The chute of a drum tilter swings on this shaft, slowly and through 135 degrees. Distances are from the machine's middle and are the same on both sides.

1. The ends turn in plain bushes with a 40 mm bore and 25 mm length, whose inner ends are at 324 mm. The uprights behind them are at 349 mm.
2. A loose spacer ring, 24 mm long, 48.3 mm outside and 40.9 mm bore, sits inboard of each bush and takes up the side play.
3. Four chute plates are fixed to the shaft and are notched to suit it. Their outer faces are at 50 mm (10 mm thick) and 205 mm (6 mm thick).
4. If the lifting ram stalls, each bush takes 22 kN.
5. 200 a year, in a dusty room.

Between the outer chute plate and the middle of the bush lie 130 mm of free shaft. At 22 kN that makes 2.9 kN·m. A plain 40 mm bar to suit the bushes would see about 460 MPa, so I use a 50 mm bar with turned-down ends. It works at 235 MPa. S235 would be at its yield there, so the shaft is S355. It is also weldable, which the chute plates need.

The journals are 39.92 mm across, for a running fit in the bushes, and 48 mm long. About 21 mm of each bears in its bush, at 26 MPa. Their shoulders are 299 mm from the middle, which leaves the spacer ring 1 mm of play.

The shaft is 694 mm long, so each end stops 2 mm short of the upright. Chamfers of 1.5 mm lead the ends into the bushes. Only the ends are turned; the middle stays as bright bar.

CAD program (CadQuery, mm):

```python
"""Pivot shaft."""

import cadquery as cq

SHAFT_D, JOURNAL_D, SHAFT_L, JOURNAL_L = 50, 39.92, 694, 48

journals = cq.Workplane("XY").cylinder(SHAFT_L, JOURNAL_D / 2).edges("%CIRCLE").chamfer(1.5)

result = (
    cq.Workplane("XY")
    .cylinder(SHAFT_L - 2 * JOURNAL_L, SHAFT_D / 2)
    .edges("%CIRCLE")
    .chamfer(1)
    .union(journals)
)
```
